A 50 W servo motor (Ø30 mm pilot, two M4 on a 46 mm circle at 45° and 225°) drives a robot's forearm roll by a belt over 42 mm centres, and hangs inside a closed elbow that can cool it only through its mounting. From the motor's axis, with x toward the roll axis, the casting offers a flat seat from x = 61 mm on, with M4 threads at x = 67, y = ±13 and x = 72, y = 0. A turning cable sleeve of Ø13 mm ends on the roll axis within the mounting's thickness. Round it spin the six M3 screw heads of the driven pulley, within Ø26 mm, and they reach 1 mm into the mounting from the belt's side. The belt needs 1.5 mm of adjustment each way and pulls with 60 N, 14 mm from the motor's flange. Quantity: 400 a year.

Heat decides the material. A flat plate of 5052, 6.35 mm thick, conducts nearly three times as well as steel, and it stays bare so that no paint lies in the joint. Between motor and casting its narrowest place is beside the sleeve's hole, 21 mm of metal in all; over the hole's 31 mm that costs at most 1.7 K per watt. Belt and motor weight bend it there with only about 8 MPa.

The three screw holes are slots, 4.5 mm wide and 3 mm longer than that, which give the belt its 1.5 mm each way. The Ø28 mm hole round the sleeve is lengthened equally, so wherever the plate is set it clears the pulley's spinning screw heads by 1 mm, and the sleeve by more. A smaller hole would conduct better, but the heads would strike it.

The laser cuts outline, slots and hole in one go. Then the motor's pilot is bored to Ø30 mm, because the laser's edge wouldn't centre it, and the two M4 are tapped.

CAD program (CadQuery, mm):

```python
"""J4 motor plate."""

import cadquery as cq

LEAD_IN = 0.5
CLEAR = {3: 3.4, 4: 4.5, 5: 5.5, 6: 6.6, 8: 9}

# The motor's flange. Origin on the flange, shaft along +z
MOTOR_PILOT = 30
MOTOR_BOLT_CIRCLE = 46
MOTOR_SCREW = 4

J4_CENTRES = 42
BELT_TAKE_UP = 1.5  # each way, in the plate's slots; a strand is set to 30 N
J4_SLOTS = [(67, -13), (67, 13), (72, 0)]  # from the motor, toward J4
J4_PLATE, J4_PLATE_HOLE = 6.35, 28  # of aluminium: it leads its motor's heat to the casting, at about 2.5 K a watt

half = [(-22, 22), (58, 25), (74, 19), (81, 6)]

plate = (
    cq.Workplane("XY")
    .polyline([(x, -y) for x, y in half] + half[::-1])
    .close()
    .extrude(J4_PLATE)
    .edges("|Z")
    .fillet(4)
)

# motor pilot, with a lead-in
plate = (
    plate.pushPoints([(0, 0)])
    .circle(MOTOR_PILOT / 2)
    .cutThruAll()
    .faces("<Z")
    .edges(cq.selectors.RadiusNthSelector(-1))
    .chamfer(LEAD_IN)
)

# motor screws
plate = plate.polarArray(MOTOR_BOLT_CIRCLE / 2, 45, 360, 2).circle(MOTOR_SCREW / 2).cutThruAll()

# take-up slots
plate = (
    plate.pushPoints(J4_SLOTS)
    .slot2D(2 * BELT_TAKE_UP + CLEAR[4], CLEAR[4])
    .cutThruAll()
    .pushPoints([(J4_CENTRES, 0)])
    .slot2D(2 * BELT_TAKE_UP + J4_PLATE_HOLE, J4_PLATE_HOLE)
    .cutThruAll()
)

result = plate
```
